Between a drone's video board and the cover above it we need a soft mount at each of four corners. It isolates the 5 g board from 800 Hz vibration, and it also centres the cover.

Measure from the face that it stands on, which is 4.5 mm across.

- A post tip, 2.75 mm thick, comes up through that face to 1.0 mm.
- The board's underside is at 1.6 mm; the board is 0.8 mm thick, with a 3.0 mm corner hole open to the outside through a 1.8 mm slot.
- The cover's foot, 4.6 mm across, rests at 5.4 mm. Under it is a 45 degree cone, 3.0 mm wide at the foot and 0.5 mm deep.
- A 1.4 mm screw runs down the middle into the post and clamps lightly.

Yearly need: 48,000.

Three things must line up through one soft piece: post, board and cover. I mould it in silicone by compression, since it has to fold into the board's slot and come off a grooved mould.

The bottom has a 2.8 mm socket, 1.0 mm deep, that seats on the post's tip and places the board before any screw is in. Above it the bore narrows to 1.5 mm, just clear of the screw. The top opens in a 45 degree funnel, 3.0 mm wide, and the cover's cone finds its own centre there.

The groove is 0.8 mm high on a 3.0 mm waist. Folded flat, the waist is 2 × 0.75 = 1.5 mm thick and passes the 1.8 mm slot. The body is 4.5 mm across, so it overlaps the board by 0.75 mm. It leaves 1.6 mm of rubber under the board and 3.0 mm over it.

The model, in FreeCAD:

```python
"""Upper damper. It sits on the post's tip, and the cover's cone sits in its funnel.

POST_TOP, VIDEO_Z and FOOT_Z are heights in the drone. The solid's own z = 0 is the face that it stands on, at DAMPER_SPLIT.
"""

import FreeCAD as App
import Part
from FreeCAD import Vector

POST_TOP, POST_PIN_D = 27, 2.8  # the post's top, and the socket that takes its tip
DAMPER_D = 4.5
SPIGOT_D = 3
DAMPER_SPLIT = 26
VIDEO_Z = 27.6
VIDEO_T = 0.8
VIDEO_HOLE_D = 3
FOOT_Z = 31.4
SCREW_CLEAR_D = 1.5


def damper(outside, bore):
    """A silicone grommet whose groove takes a board's corner: its outside from foot to top, then its bore back down."""
    points = [Vector(x, 0, z) for x, z in outside + bore]
    section = Part.Face(Part.makePolygon(points + points[:1]))
    part = section.revolve(Vector(0, 0, 0), Vector(0, 0, 1), 360)
    rims = [e for e in part.Edges
            if isinstance(e.Curve, Part.Circle)
            and abs(e.Curve.Radius - outside[0][0]) < 1e-4
            and any(abs(e.CenterOfMass.z - z) < 1e-4 for z in (outside[0][1], outside[-1][1]))]
    return part.makeFillet(0.3, rims)


def groove(r, waist_d, z, height):
    return [(r, z), (waist_d / 2, z), (waist_d / 2, z + height), (r, z + height)]


r, pin, bore, height, seat = DAMPER_D / 2, POST_PIN_D / 2, SCREW_CLEAR_D / 2, FOOT_Z - DAMPER_SPLIT, POST_TOP - DAMPER_SPLIT

result = damper([(r, 0), *groove(r, VIDEO_HOLE_D, VIDEO_Z - DAMPER_SPLIT, VIDEO_T), (r, height)],
                [(SPIGOT_D / 2, height), (bore, height - SPIGOT_D / 2 + bore), (bore, seat), (pin - 0.3, seat), (pin, seat - 0.3), (pin, 0.3), (pin + 0.3, 0)])
Part.show(result)
```
